Twelve times a year a retractable aircraft camera mount needs a floor between its two side trusses, on which the installer can clamp leads with M4 screws at any 25 mm step. Measure from the middle of the front cross frame's underside, y aft: that frame is 10 mm thick, the trusses' inner faces lie at x ±256, and a rear cross member's front face stands at y 271, reaching from 15.5 mm below the datum to well above it. Ahead of y -30 the middle must stay open over 360 mm for a swinging cradle. At the datum a stop button with an M6 stud presses up from below with 2.4 kN and passes that load into the frame. Two tabs and an earth block hang under the floor's rear end on M4 screws: the tabs' at x ±30, y 236 and 256, the block's at x 56 and 88, y 244. The air is damp, with vibration.

This is a wide, light floor with one hard spot, so I make it from 2.5 mm sheet. 5052-H32 bends without cracking at an inner radius of 2.5 mm, and one laser program cuts the outline and 184 holes of 5 mm on the 25 mm grid, which take M4 screws.

The sheet is 510 mm wide, 1 mm clear of each truss. Its front edge is set back between two ears that run forward along the trusses. At the back a tongue 300 mm wide turns up 26 mm against the rear member and takes three M4 screws; four more go up into the front frame. The upturned edge also stiffens the sheet.

Under the button the sheet is only squeezed: 2,400 N over the 10 mm frame and 17 mm button, less the stud hole, is 2,400 / 136 = 18 MPa. It needs no doubler there.

CAD program (CadQuery, mm):

```python
"""Tray. The origin is on the axis about which the cradle swings, y aft, z up; the brief's datum lies at (0, 156, 62.5)."""

import math
import cadquery as cq

INSIDE = 256
MID_Y0 = 151
MID_Y1 = 161
TRAY_Z, TRAY_T, TRAY_HOLE, TRAY_GRID = 60, 2.5, 5, 25
TRAY_FRONT, TRAY_THROAT, TRAY_NOTCH, TRAY_FLANGE = 72, 135, (150, 385), 26
REAR_Y0 = 427
TAB_X = 30
REST_Y = (MID_Y0 + MID_Y1) / 2
CLEARANCE = {2.5: 2.9, 3: 3.4, 4: 4.5, 5: 5.5, 6: 6.6, 8: 9}

REST_STUD = [(0, REST_Y)]
TRAY_FRONT_SCREWS = [(x, 156) for x in (-225, -75, 75, 225)]
TRAY_REAR_SCREWS = [(x, 77) for x in (-125, 0, 125)]   # x, z
TAB_SCREWS = [(s * TAB_X, y) for s in (1, -1) for y in (392, 412)]
EARTH_SCREWS = [(x, 400) for x in (56, 88)]
CLAMP_AT = (237.5, 100)   # a hole of the tray, under which the gimbal's lead is clamped


def mirrored(points):
    return [(-x, y) for x, y in points[::-1]]


def tray_perforations():
    spots = [(i * TRAY_GRID + TRAY_GRID / 2, 175 + j * TRAY_GRID) for i in range(-10, 10) for j in range(9)]
    return spots + [(s * CLAMP_AT[0], CLAMP_AT[1] + k * TRAY_GRID) for s in (1, -1) for k in (0, 1)]


bend = 2 * TRAY_T
edge = INSIDE - 1

# the corners of one half: x, y, radius
corners = [(185, TRAY_THROAT, 10), (210, TRAY_FRONT, 6), (edge, TRAY_FRONT, 3), (edge, TRAY_NOTCH[1], 3), (*TRAY_NOTCH, 12)]
half = [(x, y) for x, y, _ in corners] + [(TRAY_NOTCH[0], REAR_Y0 - bend)]

part = cq.Workplane("XY", origin=(0, 0, TRAY_Z)).polyline(half + mirrored(half)).close().extrude(TRAY_T)
for x, y, r in corners:
    for s in (1, -1):
        part = part.edges(cq.selectors.NearestToPointSelector((s * x, y, TRAY_Z + TRAY_T / 2))).fillet(r)

# perforations and screw holes of the floor
part = (
    part.pushPoints(tray_perforations()).circle(TRAY_HOLE / 2).cutBlind(TRAY_T)
    .pushPoints(TRAY_FRONT_SCREWS + TAB_SCREWS + EARTH_SCREWS).circle(CLEARANCE[4] / 2).cutBlind(TRAY_T)
    .pushPoints(REST_STUD).circle(CLEARANCE[6] / 2).cutBlind(TRAY_T)
)

# rear flange, with its bend
top = TRAY_Z + TRAY_FLANGE
bend_y, bend_z = REAR_Y0 - bend, TRAY_Z + bend
c = math.sqrt(0.5)
flange = (
    cq.Workplane("YZ", origin=(-TRAY_NOTCH[0], 0, 0))
    .moveTo(bend_y, TRAY_Z)
    .threePointArc((bend_y + bend * c, bend_z - bend * c), (REAR_Y0, bend_z))
    .lineTo(REAR_Y0, top)
    .lineTo(REAR_Y0 - TRAY_T, top)
    .lineTo(REAR_Y0 - TRAY_T, bend_z)
    .threePointArc((bend_y + TRAY_T * c, bend_z - TRAY_T * c), (bend_y, TRAY_Z + TRAY_T))
    .close()
    .extrude(2 * TRAY_NOTCH[0])
)
rear_holes = (
    cq.Workplane("XZ", origin=(0, REAR_Y0, 0))
    .pushPoints(TRAY_REAR_SCREWS)
    .circle(CLEARANCE[4] / 2)
    .extrude(TRAY_T)
)

result = part.union(flange).cut(rear_holes)
```
